A robot's two tracks are chains of 206 equal links in all, so we need about 62,000 links a year. Each joins the next by a 1.5 x 40 mm steel pin, with a knurl 3 mm long and 1.8 over its crests at one end.

Measure across from the track's middle, in mm. The pitch is 10.3. The sprocket has 11 teeth in two rings, at 12 to 14 on each side, whose gaps seat a round of 2.2 radius about the pin. Wheels, 22 mm and larger, roll on the inside at 9 to 16 on each side. They must also guide the chain, but hubs allow only 4.7 mm inward of the rolling face. Plates stand between the wheels, from -3 to +5.

The peak pull is 172 N: 137 N from the sprocket, on top of the 35 N that keeps the track taut. The tracks run on floors and gravel, dry and never oiled.

62,000 a year pays for a mould, and acetal slides on steel without oil. The mould parts on the plane of the pins, with a slide on each side for the pin holes.

The narrow end has two knuckles, at 9.2 to 16.3 on each side. They fit between pairs on the next link's wide end with 0.2 mm of play. All have a 2.2 mm radius. The sprocket pushes on the narrow end's knuckles through windows at 11.4 to 14.6, which leave 0.6 mm beside each tooth. On the narrow knuckles the pull gives 172 / (2 x 7.1 x 1.5) = 8.1 MPa.

The pin turns in a 1.7 mm hole and is held in 1.55 mm ones, where the knurl bites. The free hole is set in by 0.1 mm, so a taut chain has its true pitch.

Two tapered horns, 4 mm high, run just inside the wheels with 0.5 mm to spare and clear the plates. A pocket between them avoids a thick lump. A raised chevron, 2.8 mm above the pins, grips the ground.

The model, in CadQuery:

```python
"""Track link."""

import cadquery as cq

PITCH, LINK_HALF, KNUCKLE, TREAD = 10.3, 20, 2.2, 2.8
PIN_D, PIN_FREE, PIN_SNUG, LINK_PLAY = 1.5, 1.7, 1.55, 0.2
PIN_HOLES = [((PIN_FREE - PIN_D) / 2, PIN_FREE), (PITCH, PIN_SNUG)]  # the free hole is set in by its play, so that a taut track has its pitch
LINK_NARROW, LINK_INNER = (9.2, 16.3), 5  # span of the narrow end's knuckle; start of the wide end's inner knuckle
LINK_WINDOW, LINK_WEB, LINK_SLIT = (11.4, 14.6), 1.2, 1.3
HORN_Y, HORN_BASE, HORN_TIP, HORN_H = 7.3, (5, 2.4), (1.8, 1.6), 4
LINK_POCKET = (3.8, 11.6)  # between the horns
POCKET_DEPTH, DIMPLE_D, DIMPLE_DEPTH = 2.4, 1.8, 0.6


def outline(corners, z=0):
    """A polygon."""
    return cq.Workplane("XY", origin=(0, 0, z)).polyline(corners).close()


LINK_WIDE = [(LINK_INNER, LINK_NARROW[0] - LINK_PLAY), (LINK_NARROW[1] + LINK_PLAY, LINK_HALF)]  # knuckles of the wide end

clear, (narrow_in, narrow_out), (window_in, window_out) = KNUCKLE + LINK_PLAY, LINK_NARROW, LINK_WINDOW
(inner_in, inner_out), (outer_in, _) = LINK_WIDE
front = [(LINK_SLIT, 0), (LINK_SLIT, inner_in - LINK_PLAY), (clear, inner_in - LINK_PLAY), (clear, narrow_in), (0, narrow_in)]
web = [*front, (0, window_in), (PITCH - clear, window_in), (PITCH - clear, inner_out), (PITCH, inner_out), (PITCH, inner_in), (PITCH - LINK_SLIT, inner_in), (PITCH - LINK_SLIT, 0)]
chevron = [*front, (0, 14), (0.9, 14), (KNUCKLE - 0.1, window_in), (5.5, 8.6), (PITCH - LINK_SLIT, 7.6), (PITCH - LINK_SLIT, 0)]
wing = [(0, window_out), (0, narrow_out), (clear, narrow_out), (PITCH - 1.5, LINK_HALF), (PITCH, LINK_HALF), (PITCH, outer_in), (PITCH - clear, outer_in), (PITCH - clear, window_out)]
underside = -KNUCKLE

link = (
    outline(web, underside).extrude(KNUCKLE + LINK_WEB)
    .union(outline(chevron).extrude(TREAD))
    .union(outline(wing, underside).extrude(2 * KNUCKLE))
    .cut(outline([(3.6, window_out + 0.9), (7, window_out + 0.9), (7, 17.8)], KNUCKLE).extrude(-1))
)
for x, (start, end) in ((0, LINK_NARROW), *((PITCH, span) for span in LINK_WIDE)):
    link = link.union(cq.Workplane("XZ", origin=(x, start, 0)).circle(KNUCKLE).extrude(start - end))

horn = (
    cq.Workplane("XY", origin=(PITCH / 2, HORN_Y, underside))
    .rect(*HORN_BASE)
    .workplane(offset=-HORN_H)
    .rect(*HORN_TIP)
    .loft()
)
link = link.union(horn).mirror("XZ", union=True)

pocket = cq.Workplane("XY", origin=(PITCH / 2, 0, underside)).rect(*LINK_POCKET).extrude(POCKET_DEPTH, taper=2)
dimple = cq.Workplane("XY", origin=(PITCH / 2, 0, TREAD)).circle(DIMPLE_D / 2).extrude(-DIMPLE_DEPTH)
link = link.cut(pocket).cut(dimple)
for x, d in PIN_HOLES:
    link = link.cut(cq.Workplane("XZ", origin=(x, 0, 0)).circle(d / 2).extrude(LINK_HALF, both=True))

result = link
```
